This part closes the outer end of a rover's wheel hub, takes the drive and carries the rim. Datum: the hub's end face, outward positive.

- Hub: 54 across, socket 42.4 x 6 deep, four M3 threads on a 48 circle. O-ring 40 x 1.5.
- Inside: a plastic drive plate, 34 across, reaches to 6.0; its 18.4 boss and the motor shaft reach to 11. The plate has five 4.3 holes on a 26 circle for 4 mm steel pins, which this part must hold.
- Rim: web 4 thick, seated at 17.5, with a 23.3 centre hole and five M4 screws on a 32 circle.
- Loads: 1.8 N m of drive; 64 N upright and 51 N sideways at the tyre, 65 from the axis.
- Sealed to IP66. Removed with a hex key to reach the motor.

Hub, pins and rim must all run true to one axis, so the part is turned from 6061 bar. Pilot, O-ring groove and inner room are cut in one chucking.

The pilot is 42.35 across and 4.6 long. Its groove leaves 1.2 for the 1.5 cord, a squeeze of 20%. A flange 4 thick takes the four M3 screws, whose heads just clear the 41.5 body. The 23 boss centres the rim.

The room inside is 35.5 wide, with its floor at 6.5, just behind the drive plate. Five holes there are reamed to 3.98 for pressed pins. Even if one pin carries all the torque, it sees 138 N, about 7 MPa on the plate. Pin holes and M4 threads are blind, so no screw opens a way in for water. A 19 recess clears the plate's boss and the shaft, and hollows the boss to a 3 thick end.

CAD program (build123d, mm):

```python
"""Hub cap. Origin in the face that lies on the hub. Holds the drive pins and carries the rim, which its boss centres.
With it off, the drive plate lies open; the motor's screws are reached once that plate is loosened and drawn off the shaft."""

import math
from build123d import *

CLEAR = {2: 2.4, 2.5: 2.7, 3: 3.4, 4: 4.5, 5: 5.5}
TAP_DRILL = {2: 1.6, 3: 2.5, 4: 3.3, 5: 4.2}
EDGE = 0.5  # lead-in chamfers
HUB_END = 187.5
HUB_FLANGE = 54
HUB_SCREW_R = 24
SPIGOT_FIT = 42.35
SPIGOT_L = 4.6
SPIGOT_RING = 40
SPIGOT_LAND = 1.2
SPIGOT_SLOT = 2
HUB_CAP_T, HUB_PAD, HUB_ROOM, HUB_FLOOR, HUB_FACE = 4, 41.5, 35.5, 194, 205
BOSS_D, BOSS_END = 23, 217
BOLT_R, BOLTS = 16, 5
BOLT_TAP, BOLT_DRILL = 7.2, 8.8
DOWEL_R = 13
DOWEL_L = 12
DOWEL_OUT = 6
DOWEL_FIT = 3.98
RECESS_D, RECESS_L = 19, 20  # in the hub cap's floor
BASE = (Align.CENTER, Align.CENTER, Align.MIN)
UP = (0, 0, 1)
DOWN = (0, 0, -1)


def polar(r, angle):
    return r * math.cos(math.radians(angle)), r * math.sin(math.radians(angle))


def outline(corners, plane=Plane.XY):
    """A polygon; a corner (x, y, r) is rounded."""
    with BuildSketch(plane) as sketch:
        points = [c[:2] for c in corners]
        area = sum(a[0] * b[1] - a[1] * b[0] for a, b in zip(points, points[1:] + points[:1]))
        Polygon(*(points if area > 0 else points[::-1]), align=None)
        for x, y, r in (c for c in corners if len(c) == 3):
            fillet(sketch.vertices().sort_by_distance((x, y, 0))[0], r)
    return sketch.sketch


def spin(*corners, mode=Mode.ADD):
    """Revolves a half section (radius, z) about z."""
    revolve(outline(corners, Plane.XZ), Axis.Z, mode=mode)


def boss(at, way, d, length, mode=Mode.ADD):
    with Locations(Plane(origin=at, z_dir=way)):
        Cylinder(d / 2, length, align=BASE, mode=mode)


def hole(at, way, d, depth):
    boss(at, way, d, depth, Mode.SUBTRACT)


def drilled(at, way, d, depth):
    """A blind hole that ends in the drill's point."""
    hole(at, way, d, depth)
    point = d / 2 * math.tan(math.radians(31))
    with Locations(Plane(origin=at, z_dir=way).offset(depth)):
        Cone(d / 2, 0, point, align=BASE, mode=Mode.SUBTRACT)


def tapped(at, way, thread, depth, drill_depth):
    drilled(at, way, TAP_DRILL[thread], drill_depth)
    hole(at, way, thread, depth)


BOLT_HOLES = [polar(BOLT_R, 360 / BOLTS * k) for k in range(BOLTS)]
DOWEL_ANGLES = [360 / BOLTS * (k + 0.5) for k in range(BOLTS)]
DOWEL_HOLES = [polar(DOWEL_R, angle) for angle in DOWEL_ANGLES]
HUB_HOLES = [polar(HUB_SCREW_R, 45 + 90 * k) for k in range(4)]

flange, pad, pilot, root, room = HUB_FLANGE / 2, HUB_PAD / 2, SPIGOT_FIT / 2, SPIGOT_RING / 2, HUB_ROOM / 2
floor, face, end = (v - HUB_END for v in (HUB_FLOOR, HUB_FACE, BOSS_END))
groove = SPIGOT_LAND - SPIGOT_L
with BuildPart() as cap:
    spin((room + EDGE, -SPIGOT_L), (pilot - EDGE, -SPIGOT_L), (pilot, EDGE - SPIGOT_L), (pilot, groove), (root, groove), (root, groove + SPIGOT_SLOT),
         (pilot, groove + SPIGOT_SLOT), (pilot, 0), (flange, 0), (flange, HUB_CAP_T - EDGE), (flange - EDGE, HUB_CAP_T), (pad, HUB_CAP_T), (pad, face - EDGE), (pad - EDGE, face),
         (BOSS_D / 2, face), (BOSS_D / 2, end - 1), (BOSS_D / 2 - 1, end), (0, end), (0, floor + RECESS_L), (RECESS_D / 2, floor + RECESS_L), (RECESS_D / 2, floor),
         (room, floor), (room, EDGE - SPIGOT_L))
    for x, y in HUB_HOLES:
        hole((x, y, 0), UP, CLEAR[3], HUB_CAP_T)
    for x, y in BOLT_HOLES:
        tapped((x, y, face), DOWN, 4, BOLT_TAP, BOLT_DRILL)
    for x, y in DOWEL_HOLES:
        drilled((x, y, floor), UP, DOWEL_FIT, DOWEL_L - DOWEL_OUT + EDGE)
        with Locations((x, y, floor)):
            Cone(DOWEL_FIT / 2 + EDGE, DOWEL_FIT / 2, EDGE, align=BASE, mode=Mode.SUBTRACT)

result = cap.part
```
